Solder joints under a charger board must never touch the steel floor 3 mm below, even if a loose strand of wire gets in between. The board covers x -30 to 24 and y 28 to 103 mm, less a corner left of x -20 and behind y 96, where a 5.4 mm post stands at (-24, 100); its own four posts, 4.2 mm in diameter, are at x -24 and 18, y 34 and 88. The floor is flat to x ±30.7 mm. Make it flame-retardant, since a lithium battery lies above; the yearly number is 20,000.

A film on the floor takes almost none of the 3 mm gap. This one is flame-retardant polycarbonate, 0.25 mm thick with an adhesive backing, which leaves 2.75 mm for the solder joints.

It is 60 mm wide, so it reaches the board's left edge and goes 6 mm past its right one, yet stays on the flat of the floor and doesn't ride up the bends. Front and rear edges follow the board, and so does the cut corner round the 5.4 mm post.

The holes are 5 mm for 4.2 mm posts. That 0.4 mm all round lets the film be laid by hand over posts already in place. Corners are rounded to 2 mm so that they don't lift. A steel-rule die cuts it, which costs far less than a stamping tool.

The model, in FreeCAD:

```python
"""Insulator. Lines the floor under the charger board."""

import FreeCAD as App
import Part
from FreeCAD import Vector

CHARGER_Y0 = 28
CHARGER_Y1 = 103
CHARGER_SCREWS = [(x, y) for y in (34, 88) for x in (-24, 18)]
FILM_T, FILM_R, FILM_HOLE, FILM_W = 0.25, 2, 5, 60  # insulators
TRAY_Y1 = 96
LUG_REACH = 4
REAR_LUG = (-24, TRAY_Y1 + LUG_REACH)


def past_lug(left, right):
    """The plan of the charger board or its insulator, with a corner cut out for the pack's rear standoff."""
    x, y = REAR_LUG[0] + LUG_REACH, TRAY_Y1
    return [(left, CHARGER_Y0), (right, CHARGER_Y0), (right, CHARGER_Y1), (x, CHARGER_Y1), (x, y), (left, y)]


points = [Vector(x, y, 0) for x, y in past_lug(-FILM_W / 2, FILM_W / 2)]
film = Part.Face(Part.makePolygon(points + points[:1])).extrude(Vector(0, 0, FILM_T))
film = film.makeFillet(FILM_R, [e for e in film.Edges if e.BoundBox.ZLength > FILM_T / 2])
film = film.cut([Part.makeCylinder(FILM_HOLE / 2, FILM_T + 2, Vector(x, y, -1)) for x, y in CHARGER_SCREWS])

result = film
Part.show(result)
```
